A gripper's metal jaws have to hold a brittle wafer cone. Between metal and wafer goes a soft lining, one to a jaw.

- Jaw: 16 mm wide, with a hollow of 15 mm radius that spans 106° and is open at both sides.
- Cone: about 26 mm across where it is held, with its axis along the hollow's.
- Squeeze: normally 10 to 35 N, and 45 N if the drive pushes its hardest.
- A filled cone weighs up to 0.2 kg, is held upright and mustn't slip or crack.
- Wiped daily with mild cleaner. Dealers replace worn linings.
- 480 a year.

Wafer cracks where pressure peaks, so the lining has to follow the cone. A layer 2 mm thick at the middle of its width brings the hollow from 15 to 13 mm radius there, which matches the 26 mm cone. I have it moulded in EPDM, in a food-contact grade because the cone is eaten. Adhesive holds it in the hollow, and a worn lining peels out.

A flat strip cut from 2 mm sheet would need no mould, but bent into the hollow it is straight, and the cone tapers. A cone of, say, 50 mm across the rim and 130 mm long widens by 12 × 50 / 130 = 4.6 mm over the lining's width. That is 2.3 mm in radius, more than the strip is thick, so its upper edge would take most of the squeeze and could crack the wafer. The lining's inner face therefore tapers with the cone: for that one, it is 0.85 mm thick at the upper edge, 2 mm in the middle and 3.15 mm at the lower edge. Another cone needs another taper, so the cone has to be chosen before the mould is cut.

Both linings go in with the thin edge up. The jaws are alike, but one stands the other way up, so its lining is turned over; the two ends of the arc are alike, and one moulding fits both. If the jaws shut without a cone, the thick lower edges meet first, and the rubber gives by up to 0.7 mm a side.

It is 12 mm wide on the 16 mm jaw, so its edges stay 2 mm back and aren't easily rubbed loose. It spans 104° of the hollow's 106°, which leaves about 0.3 mm at each end.

With its whole face touching, the mean pressure at 45 N is 45 / (12 × 20.5) = 0.18 MPa. Thin rubber gives less than thick, so the upper edge presses about twice as hard, with 0.4 MPa; the edge of a straight strip would press harder still. Whether the wafer bears that, the first pair has to show on real cones at 45 N. At the lightest squeeze, two pads with a friction of about 0.5 hold 10 N, against 2 N of cone. The taper also pushes the cone up, with 2 × 10 × 2.3 / 12 = 3.8 N, which the same friction holds.

The model, in build123d:

```python
"""Jaw pad. The origin is a pin of the finger that carries the jaw; the hollow's axis runs along y, through x = -18.2 and z = 36."""

import math
from build123d import *

JAW_SEAT = (-18.2, 36)
JAW_R = 15
PAD, PAD_WIDE, PAD_ARC = 2, 12, 104  # its thickness is that in the middle
CONE_TAPER = 50 / 130  # the wafer cone's rim and length: what its diameter gains per mm of height
X = Vector(1, 0, 0)
Y = Vector(0, 1, 0)
CUT = Mode.SUBTRACT
ACROSS = Plane(origin=(0, 0, 0), x_dir=X, z_dir=-Y)  # x and z, seen from the front


def sin(degrees):
    return math.sin(math.radians(degrees))


def cos(degrees):
    return math.cos(math.radians(degrees))


def both(size, middle=0):
    return (middle - size / 2, middle + size / 2)


def outline(points):
    """A sketch through corners (u, v); a third number rounds the corner, or chamfers it if it is negative."""
    plain = [tuple(p[:2]) for p in points]
    if sum(a[0] * b[1] - a[1] * b[0] for a, b in zip(plain, plain[1:] + plain[:1])) < 0:
        plain.reverse()
    with BuildSketch() as sketch:
        Polygon(*plain, align=None)
        for u, v, size in (p for p in points if len(p) > 2 and p[2]):
            corner = sketch.vertices().sort_by_distance((u, v, 0))[0]
            fillet(corner, size) if size > 0 else chamfer(corner, -size)
    return sketch.sketch


def discs(d, at=((0, 0),)):
    with BuildSketch() as sketch:
        with Locations(*at):
            Circle(d / 2)
    return sketch.sketch


def prism(sketch, start, end, plane=Plane.XY, mode=Mode.ADD):
    extrude(plane.offset(start) * sketch, end - start, dir=plane.z_dir, mode=mode)


def along_y(sketch, start, end, mode=Mode.ADD):
    prism(sketch, -end, -start, ACROSS, mode)


with BuildPart() as pad:
    along_y(discs(2 * JAW_R, [JAW_SEAT]), *both(PAD_WIDE))
    # The inner face widens with the cone toward +y, which is up on one jaw; on the other the pad is turned over
    loft([ACROSS.offset(-y) * discs(2 * (JAW_R - PAD) + CONE_TAPER * y, [JAW_SEAT]) for y in both(PAD_WIDE)], mode=CUT)
    along_y(outline([JAW_SEAT, *((JAW_SEAT[0] + 40 * cos(a), JAW_SEAT[1] + 40 * sin(a)) for a in both(PAD_ARC))]), *both(PAD_WIDE), Mode.INTERSECT)

result = pad.part
```
